- Anchors a wire-rope stay that holds a drop-down sheet-metal door level when open. Two stays share each door of about 10 kg.
- Datum: underside of the steel header over the door, and the shut door's outer face.
- The header runs 30 mm inward; the bracket is welded under it.
- The shut door hangs 4 mm below the header. It is a hollow tray, open to the inside, 20 mm deep, and must still shut fully.
- The rope's eye is 3 mm thick and goes on an M5 stud, 14 mm below the header, that points outward into the tray's hollow.
- Load: 45 N with the door at rest, 200 N when it is dropped, outward and down.
- Needed: 1200 a year.

Everything has to pass round the top edge of a shut door with a 4 mm gap. A bent strip of 2 mm DC01, 40 mm wide, does that. One leg lies flat under the header and takes up 2 mm of the gap, leaving 2 mm over the door. The other turns down 24 mm, with its front 20.2 mm behind the door's face, just clear of the tray.

A 5 mm hole, 14 mm down, takes a press-in stud. The stud goes in from behind, so its head is at the back and the thread points into the hollow, where the eye and nut have room.

A dropped door pulls about 110 N of its 200 N outward. At 14 mm from the header that gives 110 x 14 / (40 x 2² / 6), about 60 MPa at the bend.

It is laser-cut, bent once, welded on and then coated.

CAD program (CadQuery, mm):

```python
"""Stay bracket."""

import cadquery as cq

SHEET = 2
STUD_D = 5
DOOR_T = 20
STAY_DROP = 14
KEEPER_H, KEEPER_Z = 24, DOOR_T + 0.2


def make_keeper():
    """The bent strip. y = 0 is the header's underside, with y up; z = 0 is the shut door's outer face, with z inward"""
    return (
        cq.Workplane("YZ", origin=(-20, 0, 0))
        .polyline([
            (0, 4),
            (0, KEEPER_Z + SHEET),
            (-KEEPER_H, KEEPER_Z + SHEET),
            (-KEEPER_H, KEEPER_Z),
            (-SHEET, KEEPER_Z),
            (-SHEET, 4),
        ])
        .close()
        .extrude(40)
        .edges("|X and >Y and >Z")
        .fillet(2 * SHEET)
        .edges(cq.selectors.NearestToPointSelector((0, -SHEET, KEEPER_Z)))
        .fillet(SHEET)
    )


bracket = (
    make_keeper()
    .faces(">Z")
    .workplane(origin=(0, -STAY_DROP, KEEPER_Z + SHEET))
    .hole(STUD_D)
)

result = bracket
```
